To keep water vapour from condensing, a vacuum pump lets a little filtered air into its closed cell through a check valve. This part is the valve's seat and also meters the air.

- It sits in an iron cylinder, in a 16 mm bore, 14 mm deep, that ends on a shoulder where the bore narrows to 14 mm.
- Air arrives at the outer mouth from an 8 mm duct. The oil tank covers this mouth, so nothing may stand out.
- A flat PTFE disc shuts against the inner end. Its edge comes as near as 4.2 mm to the axis, and it can shift 0.15 mm sideways.
- A spring holds the disc with 0.08 N; it should open at 25 mbar.
- Flow: about 9 m³/h into vacuum.
- It must come out through the outer mouth for service, as there is no access from behind.
- 400 a year.

Two different diameters are needed, one for flow and one for opening pressure. Air at choked flow passes about 20 litres/s per cm², so 9 m³/h, or 2.5 litres/s, takes 0.126 cm²: a 4 mm bore. But 0.08 N at 25 mbar needs 0.08 / 0.0025 = 32 mm² under the disc. A cone therefore widens the inner mouth to 6.5 mm. With the plain 4 mm bore the valve would wait for 64 mbar. The disc still covers the mouth by 0.8 mm when it has shifted.

The seat is turned from brass bar in one piece. It is 14 mm long, flush with the outer mouth, and 0.04 mm larger than its bore, so it holds by its press fit; a tapered lead starts it straight.

An M6 thread in the outer end takes a screw that pulls the seat out. Its 5 mm core is wider than the metering bore, so the thread doesn't set the flow.

CAD program (CadQuery, mm):

```python
"""Ballast seat. Its bore meters up to 9 m3/h of ballast air; a screw in its thread pulls it out"""

from math import radians, tan
import cadquery as cq

DRILL_POINT, RUN_OUT = 140, 3  # a blind thread is drilled so many pitches deeper
M6 = (6, 1)
BALLAST_BORE = 4
BALLAST_CONE_D = 6.5
BALLAST_SEAT_D = 16
BALLAST_SEAT_L = 14


def turned(*corners):
    """Revolves (radius, z) corners about an upright axis."""
    return cq.Workplane("XZ").polyline(corners).close().revolve(360, (0, 0, 0), (0, 1, 0))


def tapped(thread, depth):
    """A tapped hole as the tools leave it, with the drill's run-out and point."""
    d, pitch = thread
    drill_d = d - pitch
    drill_depth = depth + RUN_OUT * pitch
    tip_depth = drill_depth + drill_d / 2 / tan(radians(DRILL_POINT / 2))
    return turned(
        (0, 0),
        (d / 2, 0),
        (d / 2, depth),
        (drill_d / 2, depth),
        (drill_d / 2, drill_depth),
        (0, tip_depth),
    )


PULLING_THREAD = tapped(M6, 7)
BALLAST_SEAT_OUTSIDE = [(BALLAST_SEAT_D / 2 - 0.4, BALLAST_SEAT_L), (BALLAST_SEAT_D / 2 + 0.02, BALLAST_SEAT_L - 1.2), (BALLAST_SEAT_D / 2 + 0.02, 0)]

bore, cone = BALLAST_BORE / 2, BALLAST_CONE_D / 2
part = turned(*BALLAST_SEAT_OUTSIDE, (bore, 0), (bore, BALLAST_SEAT_L - cone + bore), (cone, BALLAST_SEAT_L))

result = part.cut(PULLING_THREAD)
```
